Three of these gears run between a sun and a fixed ring in a servo gearbox, so 4,500 are needed a year.

1. Sun 24 teeth, ring 96 teeth, module 0.9, 20 degrees. Gear centres lie 27 mm from the sun's.
2. Each turns on a fixed, hardened 15 mm pin through a caged needle set: 3 mm needles, cage 20.6 mm wide, with no outer ring of its own.
3. The cheeks that hold the pin stand 23 mm apart. A washer, 25 mm outside, 15.2 bore and 0.91 thick, goes at each side, and this gear must keep it centred.
4. Load on the pin: 2,720 N, and 5,430 in an emergency stop, in both directions. Up to 1,600 rpm on the pin at the motor's rated speed.
5. Play on the needles adds to the gearbox's backlash, so it must be small.
6. Grease for life; no tooth grinder in the shop.

With 24 teeth on the sun and centres 27 mm apart, the planet has 2 x 27 / 0.9 - 24 = 36 teeth. Each of its two meshes carries half the pin's load, 1,360 N.

The needles run straight on the bore, so the gear needs a hard raceway as well as hard teeth. 16MnCr5 gives both: turned, hobbed on its bore, given a thin case and polished. Raceway and thrust faces are then ground. The bore is 21.012 mm, which leaves 0.012 mm of play over pin and needles, and 4.6 mm of metal up to the tooth roots.

A recess at each end, 25.2 mm wide and 0.5 deep, centres the washer. The gear is 22 mm wide, so with both washers it measures 22 - 1 + 1.82 = 22.82 mm and has 0.18 mm of end play between the cheeks. Between the recesses, 21 mm of bore takes the 20.6 mm cage.

The model, in CadQuery:

```python
"""Planet."""

import math
import cadquery as cq

MOUTH = 0.3
NEEDLE_D = 3
PRESSURE_ANGLE = 20
MODULE = 0.9
PLANET_TEETH = 36
BACKLASH = 0.04
PLANET_W = 22
TOOTH_CHAMFER = 0.4
PIN_D = 15
NEEDLE_PLAY = 0.012
PLANET_BORE = PIN_D + 2 * NEEDLE_D + NEEDLE_PLAY
THRUST_D = 25
THRUST_RECESS = 0.5
THRUST_PLAY = 0.2


def polar(radius, angle):
    return radius * math.cos(math.radians(angle)), radius * math.sin(math.radians(angle))


def chamfered(rows, side):
    """An outline as (radius, z) with its chamfers cut. side is 1 for an outside and -1 for a bore."""
    corners = [cq.Vector(row[0] / 2, row[1]) for row in rows]
    corners = [corners[0] - cq.Vector(side, 0), *corners, corners[-1] - cq.Vector(side, 0)]
    points = []
    for row, before, corner, after in zip(rows, corners, corners[1:], corners[2:]):
        cut = [corner + (other - corner).normalized() * row[2] for other in (before, after)] if len(row) > 2 else [corner]
        points += [(p.x, p.y) for p in cut]
    return points


def half_section(outside, bore):
    """The sketch that is revolved about z."""
    return cq.Workplane("XZ").polyline(chamfered(outside, 1) + chamfered(bore, -1)[::-1]).close()


def plain(d, length, edge):
    return [(d, 0, edge), (d, length, edge)]


def spur_flank(teeth, low, high, thinning):
    """An involute flank as (radius, angle from the tooth's middle), from low to high."""
    pitch, alpha = MODULE * teeth / 2, math.radians(PRESSURE_ANGLE)
    base = pitch * math.cos(alpha)
    half = (math.pi * MODULE / 2 - thinning) / (2 * pitch) + math.tan(alpha) - alpha
    first, last = (math.sqrt(max((r / base) ** 2 - 1, 0.01)) for r in (low, high))
    rolls = [first + (last - first) * k / 4 for k in range(5)]
    return [(base * math.hypot(1, t), math.degrees(half - t + math.atan(t))) for t in rolls]


def spur_outline(teeth, flank, root):
    """All teeth of a wheel."""
    step = 360 / teeth
    outline = cq.Workplane("XY").moveTo(*polar(flank[0][0], -flank[0][1]))
    for middle in (step * k for k in range(teeth)):
        rising, falling = [polar(r, middle - a) for r, a in flank], [polar(r, middle + a) for r, a in flank[::-1]]
        outline = (
            outline.spline(rising[1:], includeCurrent=True)
            .threePointArc(polar(flank[-1][0], middle), falling[0])
            .spline(falling[1:], includeCurrent=True)
            .threePointArc(polar(root, middle + step / 2), polar(flank[0][0], middle + step - flank[0][1]))
        )
    return outline.close()


def tip_d(teeth):
    return MODULE * (teeth + 2)


def hobbed_outline(teeth):
    pitch = MODULE * teeth / 2
    flank = spur_flank(teeth, pitch - 0.85 * MODULE, pitch + MODULE + 0.05, BACKLASH / 2)
    return spur_outline(teeth, flank, pitch - 1.25 * MODULE)


PLANET_OUTSIDE, RECESS_D = plain(tip_d(PLANET_TEETH), PLANET_W, TOOTH_CHAMFER), THRUST_D + THRUST_PLAY
PLANET_INSIDE = [(RECESS_D, 0), (RECESS_D, THRUST_RECESS), (PLANET_BORE, THRUST_RECESS, MOUTH),
                 (PLANET_BORE, PLANET_W - THRUST_RECESS, MOUTH), (RECESS_D, PLANET_W - THRUST_RECESS), (RECESS_D, PLANET_W)]

planet = (
    half_section(PLANET_OUTSIDE, PLANET_INSIDE)
    .revolve(360, (0, 0, 0), (0, 1, 0))
    .intersect(hobbed_outline(PLANET_TEETH).extrude(PLANET_W))
)

result = planet
```
